Hire crews change a drone's 1.55 kg battery pack in the field, and this part keeps the pack from sliding forward out of its bay. From the pack's front face, 75 mm wide and 60 mm high, the 3 mm plywood floor runs on for 38 mm and has 3.4 mm holes on its centreline at 11, 21 and 31 mm, for an M3 x 6 thumb screw from below; a rubber pad 30 x 15 mm and 2 mm thick goes between pack and part, and packs vary in length. A hard landing throws the pack forward with 50 N; 500 are needed a year, and crews must set it without tools.

An L does the whole job: one leg faces the pack and the other is held to the floor. Stock angle of 15 x 15 x 3 mm in 6061-T6, sawn to 30 mm, matches the pad and needs no forming.

The only machining is one M3 thread through the foot, 9 mm from the upright's face. With the 2 mm pad that lands on the first floor hole, 11 mm from the pack. For a longer pack the stop moves forward by a 10 mm step. The 6 mm screw passes 3 mm of floor and fills 3 mm of thread, so nothing stands up inside.

At 50 N, 7.5 mm above the floor, the stop tries to tip over its toe, 6 mm beyond the screw: 50 × 7.5 / 6 = 63 N in the screw. The upright bends to about 5 MPa at its root. The angle's thickness is therefore set by the thread.

CAD program (CadQuery, mm):

```python
"""Battery stop. Its upright leg faces the pack at y = 0, and its foot lies toward +y."""

import cadquery as cq

STOP = (15, 3, 30)
STOP_HOLE = 9

leg, wall, long = STOP
stop = (
    cq.Workplane("YZ")
    .polyline([(0, 0), (leg, 0), (leg, wall), (wall, wall), (wall, leg), (0, leg)])
    .close()
    .extrude(long / 2, both=True)
    .copyWorkplane(cq.Workplane("XY", origin=(0, 0, wall)))
    .pushPoints([(0, STOP_HOLE)])
    .hole(3)  # M3
)

result = stop
```
